- This wheel turns a spline nut, and with it the tool shaft of a robot.
- Heights from the nut's top face, z = 0, up positive.
- Belt: HTD 5M, 15 mm wide, z = −8 to 7. The driving pulley has 18 teeth and a rim under the belt; the reduction is 3:1.
- Nut: Ø36, four M4 threads on Ø30, 10 mm deep. Shaft Ø20 through it.
- The nut's fixed flange lies below, with Ø7 screw heads on Ø56 that reach z = −7.
- It turns in a pocket whose wall is 50 mm from the axis at the nearest.
- For zeroing, a 3 mm gauge pin comes up from below, 37 mm from the axis.
- Peak torque 13 N m, reversing, at up to 333 rpm.
- Make 1,000 a year.

Three times 18 gives 54 teeth and an outside of Ø84.8. The wheel is turned from 6061-T6 and toothed and drilled on the mill.

The belt's lower edge lies 1 mm below the tops of the fixed screw heads, so the wheel has to reach down round them. A recess of Ø68 × 3 mm in its underside clears the heads by 2 mm. Above it, a 5 mm deep Ø36 seat centres the wheel on the nut.

Four M4 screws hold it: 13 / (4 × 0.015) = 217 N each at peak torque, which their clamping carries by friction.

The Ø90 rim is above the belt, opposite the driver's, and leaves 5 mm to the pocket's wall. A 1 mm groove keeps it off the belt's edge. The gauge hole, Ø3 × 6 mm, fits in the ring between recess and tooth roots.

The model, in CadQuery:

```python
"""Roll nut pulley. z = 0 is its underside, 8 mm below the nut's top face."""

from math import atan2, cos, degrees, pi, radians, sin, sqrt
import cadquery as cq

CLEAR = {2.5: 2.9, 3: 3.4, 4: 4.5, 5: 5.5, 6: 6.6, 8: 9}
LEAD_IN = 0.5
ORIGIN_D = 3
ORIGIN_DEPTH = 6
ROLL_ORIGIN_R = 37


def polar(r, angle):
    return r * cos(radians(angle)), r * sin(radians(angle))


def circle_of(d, count, start=0):
    return [polar(d / 2, start + k * 360 / count) for k in range(count)]


def both_sides(x, y):
    return [(x, side * y) for side in (-1, 1)]


def shifted(points, dx, dy=0):
    return [(x + dx, y + dy) for x, y in points]


def turned(point, angle):
    (x, y), (c, s) = point, polar(1, angle)
    return x * c - y * s, x * s + y * c


SPLINE_NUT = dict(d=36, holes=circle_of(30, 4, 45))
BELT_PITCH = 5
PITCH_LINE = 0.57
FLANK = 7
GROOVE = dict(depth=2.1, r=1.51, blend=0.48)  # the close groove of positioning drives: 0.02 a flank
RIM_T = 1.5
RIM_OVER = 2.5
PULLEY_HOLE = 21
ROLL = dict(large=54, face=16, run_out=1, nut=SPLINE_NUT, seat=8)
ROLL_RELIEF = (68, 3)


def pitch_r(teeth):
    return teeth * BELT_PITCH / (2 * pi)


def tip_r(teeth):
    return round(pitch_r(teeth) - PITCH_LINE, 2)


def run_out_d(teeth):
    return round(2 * (tip_r(teeth) - GROOVE["depth"]) - 0.4, 1)


def groove_flank(teeth):
    """Half of the groove on +x, outward: its floor, both ends of the flank and the end of the tip radius."""
    tip, (dx, dy) = tip_r(teeth), polar(1, FLANK)
    r, tip_blend = GROOVE["r"], GROOVE["blend"]
    centre = tip - GROOVE["depth"] + r
    (x0, y0), (x1, y1) = shifted([polar(r, 90 + FLANK), polar(r + tip_blend, 90 + FLANK)], centre)
    flank = sqrt((tip - tip_blend) ** 2 - (y1 * dx - x1 * dy) ** 2) - x1 * dx - y1 * dy
    start, blend = shifted([(x0, y0), (x1, y1)], flank * dx, flank * dy)
    return [(centre - r, 0), (x0, y0), start, polar(tip, degrees(atan2(blend[1], blend[0])))]


def pulley_section(teeth):
    """HTD 5M: a round floor, flared flanks, and a radius at each tip."""
    floor, root, start, end = groove_flank(teeth)
    (root0, root1), (start0, start1), (end0, end1) = (both_sides(*p) for p in (root, start, end))
    section = cq.Workplane("XY").moveTo(*end0)
    for k in range(teeth):
        angle = k * 360 / teeth
        section = (
            section.radiusArc(turned(start0, angle), -GROOVE["blend"])
            .lineTo(*turned(root0, angle))
            .threePointArc(turned(floor, angle), turned(root1, angle))
            .lineTo(*turned(start1, angle))
            .radiusArc(turned(end1, angle), -GROOVE["blend"])
            .radiusArc(turned(end0, angle + 360 / teeth), -tip_r(teeth))
        )
    return section.close()


def boss(d, z0, z1, at=((0, 0),)):
    return cq.Workplane("XY", origin=(0, 0, z0)).pushPoints(at).circle(d / 2).extrude(z1 - z0)


def seat(d, mouth, floor):
    """A bore with a lead-in chamfer at its mouth."""
    half = [(0, mouth), (d / 2 + LEAD_IN, mouth), (d / 2, mouth + LEAD_IN), (d / 2, floor), (0, floor)]
    return cq.Workplane("XZ").polyline(half).close().revolve(360, (0, 0, 0), (0, 1, 0))


drive = ROLL
relief = ROLL_RELIEF
teeth, face, nut = drive["large"], drive["face"], drive["nut"]
top = face + RIM_T

result = (
    pulley_section(teeth)
    .extrude(face - drive["run_out"])
    .union(boss(run_out_d(teeth), 0, face))
    .union(boss(2 * round(tip_r(teeth) + RIM_OVER), face, top))
    .cut(boss(relief[0], 0, relief[1]))
    .cut(boss(ORIGIN_D, 0, ORIGIN_DEPTH, [(ROLL_ORIGIN_R, 0)]))
    .cut(seat(nut["d"], relief[1], drive["seat"]))
    .cut(boss(PULLEY_HOLE, 0, top))
    .cut(boss(CLEAR[4], 0, top, nut["holes"]))
)
```
